Inside the robot's forearm three shafts run one within another. The innermost turns the spray gun. Design its long middle section.

It spans 1341 mm between two turned steel ends, which will be shaped to fit it and joined permanently. Bearings on those ends hold the shaft, about 1440 apart. Round it turns another shaft, bored 32 for the first 50 mm from the rear and 36 after that; the two must never touch.

Torque is 10 N m in steady work and 25 at peak. A brake stop gives about 50, with a first swing near 80. Twist shows up directly as error at the gun, so keep it under half a degree at 10 N m. Yearly quantity 200.

Twist and clearance pull against each other: the tube wants to be wide, but the rear bore is only 32. At 30 mm outside it keeps 1 mm all round there, close to the bearing, and 3 mm along the rest. Its own weight bends it by about 0.2 mm at mid-span.

A 2 mm wall gives a polar moment of 34,700 mm⁴. At 10 N m the tube twists 10,000 × 1341 / (80,000 × 34,700) rad, or 0.28°. At 80 N m the shear stress is 35 MPa, so stiffness decides and not strength.

Drawn precision tube in S355 is straight enough to start from and welds well to steel ends. It is sawn to length. After welding, both beads are dressed flush, since they enter the 32 bore, and the shaft is straightened to within 0.5 mm: as delivered, this tube and the one round it may each bow by 2 mm, together more than the 3 mm between them. Then it is oiled. Mass is 1.85 kg.

CAD program (CadQuery, mm):

```python
"""Inner shaft tube. It lies along z, with its rear end at z = 120 and its front end at 1461; z = 0 is the elbow's axis, and the front weld is measured back from z = FOREARM."""

import cadquery as cq

FOREARM = 1565
SHAFTS = {"outer": (55, 2, 186, 85), "middle": (40, 2, 150, 70), "inner": (30, 2, 120, 104)}  # tube, wall, rear weld, front weld


def tube(d, wall, z0, z1):
    return cq.Workplane("XY", origin=(0, 0, z0)).circle(d / 2).circle(d / 2 - wall).extrude(z1 - z0)


name = "inner"

d, wall, rear, front = SHAFTS[name]

result = tube(d, wall, rear, FOREARM - front)
```
